Shows that a switch is closed, and then bars the shutter that must rise before the cubicle door is freed. Seen from the front, measured from the rocker shaft's axis:

- Shaft end: 15 mm square on 20 mm round. Its flats are upright when open and turned 27.9° clockwise when closed.
- From the shaft's shoulder to the panel: 4.5 mm.
- Window: 17 mm, centred 70 mm right and 49 mm down. Covered when closed, free when open.
- Handle port, always free: 34 mm, centred 70 mm right and 85 mm down.
- Shutter prong, in the flag's plane: 88 to 99 mm right, top 73 mm down. It rises 38.6 mm when open; when closed it must stop within 5 mm.
- Push on the prong: up to 1.0 kN. The 8 mm key square yields at about 23 N·m and acts at 23 mm.
- Indoors; 2,000 a year.

One plate on the rocker shaft can both indicate and lock, because that shaft always stands where the contacts do. It is laser-cut from 4 mm S355 and painted red, to be seen through the window.

A disc of 11 mm radius stands behind the window when closed and overlaps its edge by 2.5 mm. From the disc a foot reaches down to the right. Its level lower edge stops 4 mm above the prong and overlaps it by 5 mm, while its sloping side stays nearly 4 mm off the handle's port.

When the switch opens, the flag swings up 27.9°. The window is then free, and the raised prong passes with 13 mm to spare.

The arm widens to a 16 mm radius at the shaft. Beside the square hole the locking force gives 1,000 N × 84 mm / 575 mm³ = 146 MPa. The plate sits on the square against the shoulder, and the panel, 0.5 mm in front, keeps it there without a fastener.

The model, in CadQuery:

```python
"""Flag."""

from math import acos, atan2, cos, degrees, dist, radians, sin
import cadquery as cq

O = (0, 0)
SHEET = 4
MAIN = (-104, 494)
ROCKER = (-130, 435)
PORT = (-60, 350)
SWING = 54
CRANK_R, CRANK_ANGLE, ROCKER_R, ROCKER_ANGLE = 50, 70, 85, 28
SQUARE = 15
FLAG_WINDOW = (PORT[0], 386)


def polar(at, r, angle):
    return at[0] + r * cos(radians(angle)), at[1] + r * sin(radians(angle))


def bearing(a, b):
    return degrees(atan2(b[1] - a[1], b[0] - a[0]))


def swung(point, angle, about=O):
    return polar(about, dist(about, point), bearing(about, point) + angle)


def seen(point, origin):
    return point[0] - origin[0], point[1] - origin[1]


def apex(a, from_a, b, from_b, side):
    """The point at these distances from a and b, left (1) or right (-1) of the line between them."""
    span = dist(a, b)
    return polar(a, from_a, bearing(a, b) + side * degrees(acos((from_a**2 + span**2 - from_b**2) / (2 * from_a * span))))


def rocker_turn(main):
    return ROCKER_ANGLE - bearing(ROCKER, apex(ROCKER, ROCKER_R, swung(CRANK_PIN, -main, MAIN), LINK, -1))


CRANK_PIN, ROCKER_PIN = polar(MAIN, CRANK_R, CRANK_ANGLE), polar(ROCKER, ROCKER_R, ROCKER_ANGLE)
LINK = dist(CRANK_PIN, ROCKER_PIN)
LATCHED = rocker_turn(SWING)


def arm(a, ra, b, rb):
    """Two eyes and the tangents between them."""
    lean = degrees(acos((ra - rb) / dist(a, b)))
    left, right = bearing(a, b) + lean, bearing(a, b) - lean
    return (
        cq.Workplane("XY")
        .moveTo(*polar(a, ra, left))
        .threePointArc(polar(a, -ra, bearing(a, b)), polar(a, ra, right))
        .lineTo(*polar(b, rb, right))
        .threePointArc(polar(b, rb, bearing(a, b)), polar(b, rb, left))
        .close()
        .extrude(SHEET)
    )


def square_hole(across, d, angle=0):
    """The hole for a square that is milled on a shaft of diameter d."""
    return (
        cq.Workplane("XY")
        .rect(across + 0.15, across + 0.15)
        .extrude(SHEET)
        .intersect(cq.Workplane("XY").circle(d / 2 + 0.1).extrude(SHEET))
        .rotate((0, 0, 0), (0, 0, 1), angle)
    )


tip = (
    cq.Workplane("XY")
    .polyline([seen(p, ROCKER) for p in ((-66, 378), (-46, 366), (-37, 366), (-52, 392))])
    .close()
    .extrude(SHEET)
)

flag = (
    arm(O, 16, seen(FLAG_WINDOW, ROCKER), 11)
    .union(tip)
    .cut(square_hole(SQUARE, 20, -LATCHED))
)

result = flag
```
